- Carries one end of a vehicle's sprung bumper strip and lets it turn a few degrees to work a safety switch.
- Datum: upper face of the lower bracket, on the vertical pivot axis.
- Brackets: the upper one's underside is at 116 mm. Each is 3 mm thick with a 6.2 mm hole on the axis.
- Pivots: one shoulder screw per bracket, shoulder 6 x 4 mm, thread M5 x 7.
- Strip: 1.5 mm steel, its inner face 10 mm from the axis, with four 5.5 mm holes at heights 17, 48, 67 and 98 mm. M5 x 16 screws pass through a 3 mm strip outside it.
- Load: half of the drive's 850 N peak push, in any horizontal direction.
- Damp floors, cleaning water.
- Two per vehicle, 800 a year.

A folded hinge leaf would need a separate pin and sleeve. A solid bar can take its pivots straight into its ends, so I saw it from 25 x 20 mm flat bar in S235.

The 20 mm thickness puts the pivot axis in the middle of the bar when the strip lies on its face. A length of 115.5 mm leaves 0.5 mm of play between the brackets, enough to turn freely without rattling far.

Each end has an M5 thread 9 mm deep for the 7 mm screw. With its drill point, that hole ends about 12.7 mm in. The nearest cross hole starts at 14.5 mm, so the two do not meet. The four cross holes are tapped right through, and the strip's screws get 11.5 mm of thread.

The 425 N load splits into about 210 N per pivot, which is small for M5. All holes are drilled and tapped in one jig. Zinc plating suits the wet floor and keeps the threads clean.

The model, in FreeCAD:

```python
"""Bumper hinge. A bar that turns on a shoulder screw at each end."""

import FreeCAD as App
import Part
from FreeCAD import Vector

PITCH = {3: 0.5, 4: 0.7, 5: 0.8, 6: 1, 8: 1.25, 10: 1.5, 12: 1.75}  # ISO 261 coarse threads
HOOP_SCREW_Z = (42, 73, 92, 123)
BAR_W, BAR_T, LUG_T, LUG_Z = 25, 20, 3, (22, 141)  # hinge bar; undersides of its lugs
BAR_L, BAR_THREAD = LUG_Z[1] - LUG_Z[0] - LUG_T - 0.5, (5, 9)


def blind_thread(point, normal, size, depth):
    """A tapped hole that enters against the normal, with the drilled room under it."""
    core, floor = round(size - PITCH[size] + 0.01, 1), depth + 3 * PITCH[size]
    inward = normal * -1
    thread = Part.makeCylinder(size / 2, depth, point, inward)
    room = Part.makeCylinder(core / 2, floor, point, inward)
    tip = Part.makeCone(core / 2, 0, 0.3 * core, point + inward * floor, inward)
    return thread.multiFuse([room, tip]).removeSplitter()


def hinge_bar_screws():
    return [(0, z - LUG_Z[0] - LUG_T) for z in HOOP_SCREW_Z]


bar = Part.makeBox(BAR_W, BAR_T, BAR_L, Vector(-BAR_W / 2, -BAR_T / 2, 0))
holes = [Part.makeCylinder(5 / 2, 2 * BAR_T, Vector(x, -BAR_T, z), Vector(0, 1, 0)) for x, z in hinge_bar_screws()]
holes += [
    blind_thread(Vector(0, 0, 0), Vector(0, 0, -1), *BAR_THREAD),
    blind_thread(Vector(0, 0, BAR_L), Vector(0, 0, 1), *BAR_THREAD),
]
bar = bar.cut(holes)

result = bar
Part.show(result)
```
